This piece closes the top of a pipette's handle and rests on the user's index finger. Heights in mm from the handle's top face, x from its axis, hook toward −x.
1. The finger, up to 21 across, lies about x −24, height 11.7. It pushes up with 25 N at x −24.
2. The cap stands on the handle's rim, which reaches x +12 at the back.
3. An inner frame offers a register of 22.6 diameter up to height 1.5, a boss of 17.8 diameter with a 19 bead whose underside is at 14.1, and a key 2.3 wide on the hook side.
4. A coloured cover fits the top: two legs 4 wide at ±y, out to radius 10.45, with barbs out to radius 11 that catch under the cap's inner floor at height 6.5; a ring from radius 10 to 11.05 that reaches down to height 13.5; and a 2.4 peg at x −26 down to height 24.5.
5. A slider moves past at the back, behind x +8.5 and outside radius 12.9.
6. No glue or screws; steam at 121 °C and ethanol; 40,000 a year.

The finger's 25 N acts 36 mm from the rear rim about which the cap tips, and the fixings nearest the finger are 18.7 mm from that rim: 25 × 36 / 18.7 = 48 N to hold down without screws.

Four claws do this. They rise from an inner floor and reach 0.5 mm under the bead. Their ends slope, so they wedge inward until the cap has no lift. A lift at the hook pushes them back out along this 24° slope, so the cover's ring comes down close behind them and locks them. The gaps between them let the key and the cover's legs through. The bore fits over the register with about 0.06 mm a side, which sets the cap true to the handle.

PP is tough enough for claws that spring, and it stands the steam. Moulded solid, the arm would be thick and sink, so it is cored out from above to about 2 mm of wall, where the cover hides the hollow. A boss left standing in the hollow takes the peg in a 2.34 mm hole, a light press.

The part in build123d (millimetres):

```python
"""Hook cap. z counts from the handle's foot; the handle's top face is at z 81.5."""

import math
from functools import cache
from build123d import *

DRAFT = 0.55
LEAN = math.tan(math.radians(DRAFT))
STEEP = 2.5 * LEAN
PLAY = 0.1
SEAM_H, SPLIT_X, GAP = 81.5, 8.3, 0.2
GRIP = [(0, 11.2, 16.5), (9.5, 11.9, 16.9), (24, 12.6, 17.5), (38, 13, 18), (53, 13.2, 18.4), (68, 13.2, 18.7)]  # height, radius, reach to +x
CROWN = [(32, 95), (20, 99.7), (12, 102), (5, 103.7), (-4, 106.3), (-14, 109), (-23, 109.7), (-31.5, 106.8), (-36.8, 100.8), (-38.8, 94), (-39, 88)]
HOOK_X, HOOK_H = -24, 93.2
HOOK = [(0, 10.8, 13.2, 18.7, 13.2), (12, 10.8, 13.5, 19.5, 13.2), (26, 10.9, 12.5, 17, 13), (44, 11, 8.8, 12, 12), (66, 11.2, 5.6, 8, 10.7), (90, 11.2, 4.2, 6, 9.7),
        (120, 11, 3.6, 5, 8.9), (145, 11, 3.1, 4, 8), (163, 11.2, 2.3, 2, 6.6), (175, 11.9, 1.3, 1.1, 4.5), (182, 12.7, 0.5, 0.5, 1.8)]  # angle, inner radius, belly, back, half width
INSERT_EDGE = [(0, 11.9), (-8, 11.2), (-16, 9.5), (-24, 8.2), (-31, 6.8), (-35.4, 4.4), (-36.7, 0)]
CAP_BACK_R = 12.7
INSERT_WALL = 1.3
CAP_BORE_R = 11.05
CAP_FLOOR_H = 88
LEG_R = 10.45
LEG_W = 4
PEG_X = -26
PEG_H = 106
PEG_D = 2.4
CLAW_TIP_R, CLAW_ROOT_R, CLAW_SLOPE, CLAW_PRESS, KEY_W = 9.85, 10.25, 0.45, 0.1, 2.3
WALL = 1.6
FRAME_TOP = 99
CUP_R = 8.9
BEAD_H = 95.6
UP = (Align.CENTER, Align.CENTER, Align.MIN)


def turned(*corners):
    """A solid of revolution about z through corners (r, z) or (r, z, fillet)."""
    with BuildPart() as solid:
        with BuildSketch(Plane.XZ) as profile:
            Polygon(*[c[:2] for c in corners], align=None)
            for r, z, radius in (c for c in corners if len(c) == 3):
                fillet(profile.vertices().sort_by_distance((r, z, 0))[0], radius)
        revolve(axis=Axis.Z)
    return solid.part


def block(x0, x1, y0, y1, z0, z1):
    """A box between two corners."""
    return Solid.make_box(abs(x1 - x0), abs(y1 - y0), abs(z1 - z0), Plane((min(x0, x1), min(y0, y1), min(z0, z1))))


def bore(d, z0, z1, x=0, lean=LEAN):
    """A core or stem with draft: d across at z0, wider toward z1."""
    return Solid.make_cone(d / 2, d / 2 + lean * abs(z1 - z0), abs(z1 - z0), Plane((x, 0, z0), z_dir=(0, 0, z1 - z0)))


def egg(plane, belly, back, half):
    """The handle's section: two half ellipses that reach belly to -x and back to +x."""
    turns = [k * math.pi / 12 for k in range(24)]
    points = [plane.from_local_coords((math.cos(t) * (back if math.cos(t) > 0 else belly), half * math.sin(t))) for t in turns]
    return Edge.make_spline(points, periodic=True, parameters=list(range(25)))


@cache
def crown(depth=0):
    """All that lies under the cambered top of hook and slider, less a depth."""
    def side(y, drop):
        line = [Vector(x + 0.35 * drop, y, h - drop) for x, h in CROWN]
        return Wire([Edge.make_spline(line), *Wire.make_polygon([line[-1], (line[-1].X, y, -5), (line[0].X, y, -5), line[0]], close=False).edges()])
    return Solid.make_loft([side(-16, depth + 2.2), side(0, depth), side(16, depth + 2.2)])


@cache
def hook_form(wall=0):
    """Sections that rise from the seam and fan round the finger."""
    radius, reach = GRIP[-1][1:]
    rings = [egg(Plane.XY.offset(h), radius - wall, reach, radius - wall) for h in (SEAM_H, SEAM_H + 4, SEAM_H + 8)]
    for angle, inner, belly, back, half in HOOK[:8 if wall else None]:
        out = Vector(1, 0, 0).rotate(Axis.Y, -angle)
        plane = Plane(Vector(HOOK_X, 0, HOOK_H) + out * (inner + belly), x_dir=out, z_dir=out.cross(Vector(0, 1, 0)))
        rings.append(egg(plane, belly - wall, back, half - wall))
    return Solid.make_loft([Wire([ring.trim(k / 4, (k + 1) / 4) for k in range(4)]) for ring in rings])


def insert_plan(inset=0):
    """The cover's outline as a tall prism with draft."""
    ring = INSERT_EDGE[0][1]
    half = [(ring * math.cos(math.radians(a)), ring * math.sin(math.radians(a))) for a in (0, 22.5, 45, 67.5)] + INSERT_EDGE
    edge = half + [(x, -y) for x, y in half[-2:0:-1]]
    level = lambda h, less: Edge.make_spline([(x - less * (x + 13) / 25, y * (1 - less / 10), h) for x, y in edge], periodic=True)
    return Solid.make_loft([Wire([level(h, inset + less)]) for h, less in ((CAP_FLOOR_H, 0.5), (CAP_FLOOR_H + 30, -0.5))])


def claw_tip(r):
    """The height of the claws' slanted ends, which spring in under the frame's bead until the cap has no lift."""
    return BEAD_H + CLAW_SLOPE * (r + CLAW_PRESS - CUP_R)


with BuildPart() as recess:
    add(insert_plan())
    add(crown(INSERT_WALL), mode=Mode.SUBTRACT)
with BuildPart() as trough:  # cores the hook out
    add(hook_form(2))
    add(insert_plan(1.2), mode=Mode.INTERSECT)
    add([bore(2 * CAP_BORE_R + 2.6, 120, SEAM_H - 1, lean=STEEP), block(0, 20, -20, 20, 80, 120), bore(4.6, 120, 100, PEG_X, STEEP)], mode=Mode.SUBTRACT)
with BuildPart() as beside:  # room for the slider
    add(block(SPLIT_X, 30, -20, 20, SEAM_H - 1, 120))
    Cylinder(CAP_BACK_R, 120, align=UP, mode=Mode.SUBTRACT)
with BuildPart() as cap:
    add(hook_form())
    add(crown(), mode=Mode.INTERSECT)
    add([beside.part, recess.part, trough.part], mode=Mode.SUBTRACT)
    # Bore, floor and four claws that wedge under the frame's bead; the cover's legs pass between them
    claw, floor = CUP_R + PLAY, CAP_FLOOR_H + WALL
    tips = [(r, claw_tip(r)) for r in (claw, CLAW_TIP_R)]
    add(turned((0, SEAM_H), (CAP_BORE_R + 0.3, SEAM_H), (CAP_BORE_R + 0.15, CAP_FLOOR_H), (claw + 0.15, CAP_FLOOR_H), *tips, (CLAW_ROOT_R, floor),
               (CAP_BORE_R, floor), (CAP_BORE_R + 25 * STEEP, floor + 25), (0, floor + 25)), mode=Mode.SUBTRACT)
    with BuildSketch(Plane.XY.offset(CAP_FLOOR_H)):
        Rectangle(2 * CAP_BORE_R, KEY_W)
        Rectangle(LEG_W + 0.5, 2 * CAP_BORE_R)
        Circle(LEG_R + PLAY, mode=Mode.INTERSECT)
    extrude(amount=FRAME_TOP - CAP_FLOOR_H, taper=DRAFT, mode=Mode.SUBTRACT)
    add(bore(PEG_D - 0.06, PEG_H - GAP, 115, PEG_X), mode=Mode.SUBTRACT)

result = cap.part
```
